At the end of each arm of a toy quadcopter, a housing holds a motor and a geared rotor shaft. Take the rotor axis as z, +x outward, z = 0 at the arm's underside. Two flanged bushes, 4 mm across and 2 mm deep, seat at z = -10 and 16.1. The 8.5 x 20 mm motor stands shaft down at x = -11.6, its face at z = -9.1; the gears allow 0.1 mm of error in centres. The lower shell's arm, 12.8 to 13.4 mm wide with 0.75 mm walls, ends at x = -19.2 and has a 4.8 mm screw cup, up to z = 2.4, at x = -25. An upper shell closes the top at z = 4, with 3.2 mm bosses down to z = 3.3 over that cup and down to z = 2 at radius 16.6, ±47°, where a guard is screwed from below. A gear cover fits under z = -10, with screws at (-12.3, ±4). A 3.0 x 2.8 mm lamp plug must pass up from the cover. Lift is 0.51 N, and the motor needs air. 400,000 a year.

The gear centres decide this shape. Motor seat and shaft tower stand on one deck in one moulding, so no joint uses up the 0.1 mm that the teeth allow. The lower bush's bore is cored from below, so the mould halves must align well. It is injection moulded in PP, with 0.7 mm barrel walls for low weight.

The tower runs the full height and puts the bushes about 24 mm apart, each pressed into a 3.92 mm bore. A low ring and three ribs, bored 8.4 mm, grip nearly 12 mm of the can. Air passes between the ribs and through five windows in the deck. A 3.6 mm slot through the motor's seat lets the lamp plug through before the motor goes in.

Inboard, a 0.9 mm tongue laps the lower shell by 11.8 mm and covers its cup, so one screw clamps both shells to it. Two outer lugs take the upper shell's bosses in recesses and pass the guard's screws. A lip and two long bosses locate the gear cover.

The part in build123d (millimetres):

```python
"""Pod housing."""

import math
from build123d import *

WALL, SKIN = 0.75, 0.7  # thin, tough PP: the two shells that form the arms, and all that only covers
DRAFT = 1
FIRM_PRESS = 0.1
PRESS = 0.08
SEAM = 4  # joint between the lower and the upper mouldings
ARM = 115  # centre to rotor axis
ARM_HALF = 6.7
SOLE_HALF = 6.4
STUB_FROM = 96
TONGUE_FROM, TONGUE_WALL = 84, 0.9  # the pod's tongue laps the lower shell inside the arm
LINE_W, LINE_DEEP = 0.6, 0.2  # panel lines
PILOT = 1.1
CLEAR = 1.6
BOSS = 3.2
CUP_D = 4.8
CUP_TOP = 2.4
BITE = 5.8  # depth of a pilot hole
SPIGOT_PLAY = 0.12
POD_SCREW = 90
POD_R = 13.5
BULGE_R = 7.3
COLLAR_TOP = 16.6
POD_FLOOR, POD_WALL = -10, SKIN
POD_LINES, POD_LINE_TOP = (24, -24), -3.5
LUG_R = 16.6
LUG_D = 4.8
LUG_FOOT = 1.2
LUG_SEAT = 2
COVER_R = 12.9
COVER_FLOOR = -18
COVER_WALL = WALL
DECK_WINDOWS, DECK_WINDOW_R = [(0, 62), (76, 62), (-76, 62), (131, 28), (-131, 28)], (4.6, 10.4)  # angle and span
LEAD_SLOT = 3.6
COVER_SCREWS = [(-12.3, 4), (-12.3, -4)]
MODULE = 0.3
PINION_TEETH = 11
GEAR_TEETH = 66
MESH_EASE = 0.05  # the teeth run free with the centres 0.1 closer or wider
MOTOR_X = -MODULE * (PINION_TEETH + GEAR_TEETH) / 2 - MESH_EASE
MOTOR_D = 8.5
MOTOR_Z = POD_FLOOR + 0.9
RING_TOP, RIB_TOP, MOTOR_RIBS = MOTOR_Z + 2.5, SEAM - 0.3, (120, -120)  # a ring and three ribs grip the can, and air passes between them
BUSH_D = 4
BUSH_LONG = 2
BUSH_FLANGE = 0.5
TOWER_D, TOWER_TOP = 5.5, COLLAR_TOP - BUSH_FLANGE
SPOKE_ANGLE = 47
LOW = (Align.CENTER, Align.CENTER, Align.MIN)
CUT = Mode.SUBTRACT


def tan(degrees):
    return math.tan(math.radians(degrees))


def polar(radius, degrees):
    return radius * math.cos(math.radians(degrees)), radius * math.sin(math.radians(degrees))


def both_sides(points):
    return [*points, *[(-x, y) for x, y in reversed(points) if x]]


def pegs(spots, d, tip, root, mode=Mode.ADD, draft=0.6):
    """Round bosses or holes along z, d across at the tip and wider toward the root."""
    wide = d + 2 * abs(tip - root) * tan(draft)
    low, high = (d, wide) if tip < root else (wide, d)
    with Locations(*[(x, y, min(tip, root)) for x, y in spots]):
        if draft:
            return Cone(low / 2, high / 2, abs(tip - root), align=LOW, mode=mode)
        return Cylinder(d / 2, abs(tip - root), align=LOW, mode=mode)


def holes(spots, d, z0, z1):
    return pegs(spots, d, z0, z1, CUT, draft=0)


def pilots(spots, mouth, end, d=PILOT):
    """Cored holes for tapping screws, d across at half their depth."""
    return pegs(spots, d - abs(mouth - end) * tan(0.6), end, mouth, CUT)


def block(x0, x1, y0, y1, tip, root, draft=0.0):
    """A rib, wall or pocket along z, of the given size at the tip and wider toward the root."""
    grow = abs(tip - root) * tan(draft)
    with BuildPart() as part:
        for z, more in ((tip, 0), (root, grow)):
            with BuildSketch(Plane.XY.offset(z)):
                with Locations(((x0 + x1) / 2, (y0 + y1) / 2)):
                    Rectangle(abs(x1 - x0) + 2 * more, abs(y1 - y0) + 2 * more)
        loft(ruled=True)
    return part.part


def turned(points, x=0.0, y=0.0):
    """A body of revolution about a vertical axis, from (radius, z) points."""
    with BuildPart() as part:
        with BuildSketch(Plane.XZ):
            Polygon(*points, align=None)
        revolve(axis=Axis.Z)
    return Pos(x, y) * part.part


def around(shape, angles):
    return [Rot(0, 0, a) * shape for a in angles]


def arm_stub(start, inset=0.0, floor=0.0, top=SEAM):
    """A length of an arm's lower half, from start along the arm into the pod, in the pod's frame."""
    section = both_sides([(SOLE_HALF - inset, floor), (ARM_HALF - inset, top)])
    return Solid.extrude(Face(Wire.make_polygon([(start - ARM, *p) for p in section])), (ARM + MOTOR_X - start, 0, 0))


def lug_spots():
    return [polar(LUG_R, a) for a in (SPOKE_ANGLE, -SPOKE_ANGLE)]


def lugs(tip):
    """The half of a pod's two lugs that lies between the seam and z = tip."""
    with BuildPart() as part:
        with BuildSketch(Plane.XY.offset(SEAM)):
            with PolarLocations(LUG_R - 2, 2, -SPOKE_ANGLE, 4 * SPOKE_ANGLE):
                SlotCenterToCenter(4, LUG_D + 0.1)
        extrude(amount=tip - SEAM, taper=DRAFT)
    return part.part


def pod_barrel(top_r, foot_r, top, foot, inset=0.0):
    """A length of the pod's barrel with the motor's bulge."""
    narrow = (top - foot) * tan(DRAFT)
    bulge = BULGE_R - (SEAM - top) * tan(DRAFT)
    with BuildPart() as part:
        for x, high, low in ((0, top_r, foot_r), (MOTOR_X, bulge, bulge - narrow)):
            with Locations((x, 0, foot + inset)):
                Cone(low - inset, high - inset, top - foot, align=LOW)
    return part.part


def sector(points, span):
    """A part of a body of revolution, centred on +x."""
    with BuildPart() as part:
        with BuildSketch(Plane.XZ.rotated((0, 0, -span / 2))):
            Polygon(*points, align=None)
        revolve(axis=Axis.Z, revolution_arc=span)
    return part.part


def wedge(inner, outer, span, z0, z1):
    return sector([(inner, z0), (outer, z0), (outer, z1), (inner, z1)], span)


motor, screw, foot_r = [(MOTOR_X, 0)], [(POD_SCREW - ARM, 0)], POD_R - (SEAM - POD_FLOOR) * tan(DRAFT)
seat, bore = (BUSH_D - PRESS) / 2, (MOTOR_D - FIRM_PRESS) / 2
with BuildPart() as part:
    # tongue that lies in the lower shell and over its last cup; one screw draws both shells onto it
    add([arm_stub(STUB_FROM), arm_stub(TONGUE_FROM, WALL + 0.15, WALL)])
    add(arm_stub(TONGUE_FROM - 1, WALL + 0.15 + TONGUE_WALL, WALL + TONGUE_WALL, SEAM + 1), mode=CUT)
    pegs(screw, CUP_D + 2 * TONGUE_WALL, CUP_TOP + TONGUE_WALL, WALL + 0.3, draft=1)
    pegs(screw, CUP_D + SPIGOT_PLAY, CUP_TOP, 0, CUT, draft=2)
    holes(screw, CLEAR, 0, SEAM)
    add(pod_barrel(POD_R, foot_r, SEAM, POD_FLOOR))
    add(around(turned([(foot_r - LINE_DEEP, POD_FLOOR - 0.1), (POD_R + 1, POD_FLOOR - 0.1), (POD_R + 1, POD_LINE_TOP), (foot_r - LINE_DEEP + 0.12, POD_LINE_TOP)]) & block(0, 2 * POD_R, -LINE_W, LINE_W, POD_LINE_TOP, POD_FLOOR - 1, DRAFT), POD_LINES), mode=CUT)
    # lugs: the guard's screws pass through them into the upper shell
    add(lugs(LUG_FOOT))
    add(pod_barrel(POD_R, foot_r, SEAM, MOTOR_Z - POD_WALL, POD_WALL), mode=CUT)
    pegs(lug_spots(), BOSS + SPIGOT_PLAY, LUG_SEAT, SEAM + 1, CUT, draft=2)
    holes(lug_spots(), CLEAR, 0, SEAM)
    # shaft tower, and the motor's ring and ribs, on a spoked deck
    pegs([(0, 0)], TOWER_D, TOWER_TOP, MOTOR_Z - 0.3)
    pegs(motor, MOTOR_D + 2 * POD_WALL, RING_TOP, MOTOR_Z - 0.3)
    add(block(MOTOR_X, 0, -POD_WALL / 2, POD_WALL / 2, RIB_TOP, MOTOR_Z - 0.3, 0.6))
    add([Pos(MOTOR_X, 0) * rib for rib in around(block(0, BULGE_R - 0.5, -POD_WALL / 2, POD_WALL / 2, RIB_TOP, MOTOR_Z - 0.3, 0.6), MOTOR_RIBS)])
    add(turned([(0, POD_FLOOR - 1), (2.2, POD_FLOOR - 1), (2.3, MOTOR_Z), (bore, MOTOR_Z), (bore, RIB_TOP - 1), (bore + 0.4, RIB_TOP), (0, RIB_TOP)], MOTOR_X), mode=CUT)
    waist = seat - (TOWER_TOP - BUSH_LONG - SEAM) * tan(0.6)
    add(turned([(0, POD_FLOOR), (seat + 0.15, POD_FLOOR), (seat, POD_FLOOR + 0.3), (seat, POD_FLOOR + BUSH_LONG + 0.3), (waist, SEAM),
                (seat, TOWER_TOP - BUSH_LONG - 0.3), (seat, TOWER_TOP - 0.3), (seat + 0.15, TOWER_TOP), (0, TOWER_TOP)]), mode=CUT)
    add([Rot(0, 0, angle) * wedge(*DECK_WINDOW_R, span, POD_FLOOR - 1, MOTOR_Z + 1) for angle, span in DECK_WINDOWS], mode=CUT)
    # the lamp's plug passes this slot before the motor is in; then its leads stay in the slot's end
    add(block(MOTOR_X - BULGE_R + POD_WALL + 0.55, MOTOR_X, -LEAD_SLOT / 2, LEAD_SLOT / 2, POD_FLOOR - 0.1, RING_TOP + 0.1, 0.6), mode=CUT)
    # lip and bosses for the gear cover
    add(wedge(COVER_R - 2 * POD_WALL - 0.2, COVER_R - POD_WALL - 0.2, 230, POD_FLOOR - 0.7, POD_FLOOR + 0.3))
    pegs(COVER_SCREWS, BOSS - 0.2, COVER_FLOOR + COVER_WALL, POD_FLOOR + 0.3)
    pilots(COVER_SCREWS, COVER_FLOOR + COVER_WALL, COVER_FLOOR + COVER_WALL + BITE)

result = part.part
```
